- Closes the left side of a drone's circuit-board bay against grass and knocks.
- Datum: the aircraft's centre on top of the floor deck; x to the left, y aft.
- It is carried by two round posts, 5 mm across and 24 mm high, at x = 15.8, y = -24.5 and 24.5. A top plate closes the bay at 24 mm.
- Lower board: edge at x = 23.1 between y = -17 and 17, from 2.7 to 4.3 mm high. Beside the posts, from x = 11.5 to 19.5, it ends at y = -20 and 20. It floats on soft mounts and must not be touched.
- Upper board: edge at x = 19.5, underside 12.7 mm high. Its USB socket faces left at y = 0 and needs a plug 12 mm wide.
- The battery lead is strapped to the front post with a 2.5 mm tie, 21.7 mm high.
- No tools to fit it. 2,000 a year.

It has to give under a knock and spring back, so it is moulded in TPU. Two sleeves, 8 mm outside with a 5.1 mm bore, slide over the posts. They are 23.8 mm high, so the top plate traps them with 0.2 mm of play and no screw is needed.

Between the sleeves a thin wall bows outward. Its inner face lies at x = 24, which leaves 0.9 mm to the floating lower board. The sleeves come closer, 0.5 mm from the board's ends, so they can't be made thicker there. The wall is 1.6 mm thick at the foot and about 1.2 mm at the top, because both faces have 0.6 degrees of draft.

The wall stops at 20 mm. Above it the front sleeve stands free, and the tie for the battery lead goes round it there.

A notch 13 mm wide opens from 12 mm height to the top edge, so a USB plug reaches the socket with the guard in place.

The model, in build123d:

```python
"""Left guard."""

import math
from build123d import *

STANDOFF_H = 24
MID_POST = (15.8, 24.5)
DRAFT = 0.6
SLEEVE_D, SLEEVE_BORE, SLEEVE_H = 8, 5.1, STANDOFF_H - 0.2
GUARD_X, GUARD_Y, GUARD_H, GUARD_WALL, GUARD_BEND = 24.8, 19, 20, 1.6, 4
USB_NOTCH_W, USB_NOTCH_Z = 13, 12


def rounded(corners):
    """A polygon of (x, y, radius) corners."""
    turn = sum(a[0] * b[1] - a[1] * b[0] for a, b in zip(corners, corners[1:] + corners[:1]))
    with BuildSketch() as shape:
        Polygon(*[c[:2] for c in corners[::1 if turn > 0 else -1]], align=None)
        for radius in sorted({c[2] for c in corners} - {0}):
            fillet([v for v in shape.vertices() if any(r == radius and math.dist((x, y), (v.X, v.Y)) < 1e-4 for x, y, r in corners)], radius)
    return shape.sketch


def sleeves(places):
    """The tubes that slide over two standoffs."""
    with BuildPart() as tubes:
        with BuildSketch():
            with Locations(*places):
                Circle(SLEEVE_D / 2)
        extrude(amount=SLEEVE_H, taper=DRAFT)
    return tubes.part


def guard_wall(height):
    """The guard's wall in plan at that height: it bows out from one standoff to the next."""
    (x, y), half = MID_POST, GUARD_WALL / 2 - height * math.tan(math.radians(DRAFT))
    lean = math.atan2(y - GUARD_Y, GUARD_X - x)
    face, back = ([(x + t * math.sin(lean), y + t * math.cos(lean), 0), (GUARD_X + t, GUARD_Y + t * math.tan(math.pi / 4 - lean / 2), GUARD_BEND + t)] for t in (half, -half))
    mirrored = lambda side: [(u, -v, r) for u, v, r in side[::-1]]
    return Pos(0, 0, height) * rounded(face + mirrored(face) + (back + mirrored(back))[::-1])


usb_notch = True

x, y = MID_POST
with BuildPart() as body:
    loft([guard_wall(0), guard_wall(GUARD_H)], ruled=True)
    add(sleeves([(x, y), (x, -y)]))
    with Locations((x, y), (x, -y)):
        Hole(SLEEVE_BORE / 2)
    if usb_notch:
        with BuildSketch(Plane.YZ.offset(x + SLEEVE_D / 2)):
            add(rounded([(-USB_NOTCH_W / 2, USB_NOTCH_Z, 2), (USB_NOTCH_W / 2, USB_NOTCH_Z, 2), (USB_NOTCH_W / 2 + 1, SLEEVE_H, 0), (-USB_NOTCH_W / 2 - 1, SLEEVE_H, 0)]))
        extrude(amount=SLEEVE_D, mode=Mode.SUBTRACT)

result = body.part
```
